- Holds a drone's skid rod under the foot of a leg; the rod must come out for replacement.
- Datum: the middle of the foot's level underside, z up. The floor is at z = −10.
- Foot: about 9 × 9 mm with 3 mm corner radii, turned 49° from the rod's line, with an M3 thread on the datum axis, open downward.
- Rod: 5 mm round tube, level, its axis 8.5 mm to one side of the datum and at z = −5.
- Nothing may stand below the floor line, screw head included.
- Load: up to 76 N upward from the rod in a hard landing. The rod must neither slide nor turn.
- Wet, gritty floors.
- Needed: 20 a year.

With only 10 mm under the foot, there is no room for one fastening above another. So a single screw does both jobs: it holds the clip to the foot and pinches the rod.

The clip is a loop with two ears, split by a 1.4 mm slit. The bore is 5.1 mm, so the slit has to close by only about 0.3 mm before the rod is gripped. The wall round the bore is 2.45 mm, and the loop just touches the floor line. The lower ear ends 2.5 mm above the floor, which leaves room for a low screw head.

A landing load tips the clip on the foot's rounded corner, which bears about 4.5 mm from the screw and 4 mm from the rod's axis. The slit stays partly open, so the screw head holds the clip by its lower ear alone: 76 N × 4 / 4.5 = 68 N. That bends the loop most under the rod, where its wall is thinnest: 68 N × 8.5 mm on a section 9 mm wide and 2.45 mm thick gives about 64 MPa. PA12 breaks at about 48 MPa, which a screw pull of about 51 N already reaches, and an M3 screw easily gives more. So the clip as drawn does not bear the landing load.

Shim washers must go round the screw in the slit, about 1 mm in all, picked so that the rod holds when the ears are tight on them. The slit then closes by about 0.4 mm and no further, and the screw clamps both ears firmly to the foot. The landing load now bends the upper ear at the foot's corner instead: 76 N × 4 mm on a section 9 mm wide and 3 mm thick gives about 23 MPa, which nylon bears. Thread lock keeps the screw tight. The clip is printed from powder. Small cones at both ends of the bore lead the rod in.

The model, in CadQuery:

```python
"""Skid clip. A slit loop under the foot: the one screw holds it and pinches the rod.

The origin lies on the floor, 10 mm below the brief's datum: the foot's underside is z = 10.
"""

import cadquery as cq

M3_CLEAR = 3.4
FOOT_Z = 10
ROD_Z, ROD_OFFSET = 5, 8.5
CLIP_W, CLIP_EAR_Z, CLIP_SLIT_Z, CLIP_SLIT, CLIP_BORE = 9, 2.5, 6.3, 1.4, 5.1

rod_plane = cq.Workplane("YZ", origin=(0, -ROD_OFFSET, ROD_Z))
ear = (
    cq.Workplane("YZ", origin=(0, -ROD_OFFSET, CLIP_EAR_Z))
    .rect(ROD_OFFSET + CLIP_W / 2, FOOT_Z - CLIP_EAR_Z, centered=False)
    .extrude(CLIP_W / 2, both=True)
)
bore = rod_plane.circle(CLIP_BORE / 2).extrude(CLIP_W, both=True)
slit = cq.Workplane(origin=(0, -ROD_OFFSET, CLIP_SLIT_Z)).box(
    2 * CLIP_W, 2 * ROD_OFFSET, CLIP_SLIT, centered=(True, False, True)
)

clip = (
    rod_plane.circle(ROD_Z)
    .extrude(CLIP_W / 2, both=True)
    .union(ear)
    .cut(bore)
    .cut(slit)
    .edges("|Z and >Y")
    .fillet(3)
    .cut(cq.Workplane("XY").circle(M3_CLEAR / 2).extrude(2 * FOOT_Z))
)
for s in (1, -1):
    cone = cq.Solid.makeCone(
        CLIP_BORE / 2 + 0.4,
        CLIP_BORE / 2 - 0.1,
        0.5,
        pnt=cq.Vector(s * CLIP_W / 2, -ROD_OFFSET, ROD_Z),
        dir=cq.Vector(-s, 0, 0),
    )
    clip = clip.cut(cq.Workplane(obj=cone))

result = clip
```
